- Two of these press a tank's glass against a clamp's far jaw, turned by fingers alone.
- Thread: M6 × 1, tapped 7 mm long through a plastic jaw and its 12 mm round boss. Measure from the boss's outer face.
- The far jaw's face is 15.5 mm from that datum. Panes of 3 to 8 mm rest against it, so the tip must bear anywhere from 7.5 to 12.5 mm.
- With no glass in place, the tip should stop on the far jaw before the head reaches the boss.
- On 8 mm glass, nothing may stand more than 30 mm out from the pane.
- Finger torque up to 0.4 N m, which makes about 333 N of thrust. It must not loosen by itself or scratch glass.
- Fresh and salt splashes.
- 100,000 a year.

A bare metal tip could scratch or chip the pane, so the whole screw is one piece of 30 % glass-filled nylon. At 100,000 a year it is moulded, parted through its axis, and the two halves form the thread.

The shank is 16 mm long. Against the far jaw it leaves nearly 0.5 mm between knob and boss. On 8 mm glass the knob ends 19.8 mm from the pane.

The shank is solid. At its 4.8 mm thread root, 333 N gives 18 MPa of compression and 0.4 N m gives 18 MPa of shear, about 37 MPa combined. The flat tip, 4.5 mm across, presses the glass with 21 MPa.

A 1 mm pitch gives a lead angle of 3.4°, well below the friction angle, so the screw locks itself. The knob is 14 mm across and 3.8 mm high, with 16 flutes only 0.2 mm deep.

The model, in CadQuery:

```python
"""Thumbscrew. z = 0 is the knob's underside, not the boss's outer face; the shank points to -z."""

from math import radians, tan
import cadquery as cq

SCREW_D, SCREW_PITCH, THREAD_DEPTH, THREAD_ROOT, THREAD_PLAY = 6, 1, 0.55, 0.22, 0.05  # M6, 6g
SCREW_L = 16
SCREW_CHAMFER = 0.7
KNOB_D, KNOB_H, KNOB_CONE, KNOB_EDGE_R = 14, 3.8, 1, 0.6
GRIP_COUNT, GRIP_R, GRIP_DEPTH = 16, 1.8, 0.2


def threaded(blank, crest_r):
    """A round blank that hangs from z = 0, with a right-hand 60 degree groove along its whole length."""
    root_r, rise = crest_r - THREAD_DEPTH, 1.1 * THREAD_DEPTH
    mouth = THREAD_ROOT / 2 + rise * tan(radians(30))
    helix = cq.Wire.makeHelix(SCREW_PITCH, SCREW_PITCH, root_r)
    groove = (
        cq.Workplane("XZ")
        .polyline([(root_r, -THREAD_ROOT / 2), (root_r + rise, -mouth), (root_r + rise, mouth), (root_r, THREAD_ROOT / 2)])
        .close()
        .sweep(cq.Workplane(obj=helix), isFrenet=True)
    )
    rod = blank.rotate((0, 0, 0), (0, 0, 1), 90)
    for turn in range(round(blank.val().BoundingBox().zlen / SCREW_PITCH) + 2):
        rod = rod.cut(groove.translate((0, 0, -turn * SCREW_PITCH)))
    return rod


crest_r = SCREW_D / 2 - THREAD_PLAY
shank = (
    cq.Workplane("XY", origin=(0, 0, -SCREW_L))
    .cylinder(SCREW_L, crest_r, centered=(True, True, False))
    .faces("<Z")
    .edges()
    .chamfer(SCREW_CHAMFER)
)
screw = (
    cq.Workplane("XZ")
    .polyline([(0, 0), (SCREW_D / 2, 0), (KNOB_D / 2, KNOB_CONE), (KNOB_D / 2, KNOB_H), (0, KNOB_H)])
    .close()
    .revolve(360, (0, 0, 0), (0, 1, 0))
    .faces(">Z")
    .edges()
    .fillet(KNOB_EDGE_R)
    .faces(">Z")
    .workplane(origin=(0, 0, 0))
    .polarArray(KNOB_D / 2 + GRIP_R - GRIP_DEPTH, 180 / GRIP_COUNT, 360, GRIP_COUNT)
    .hole(2 * GRIP_R)
    .union(threaded(shank, crest_r))
)

result = screw
```
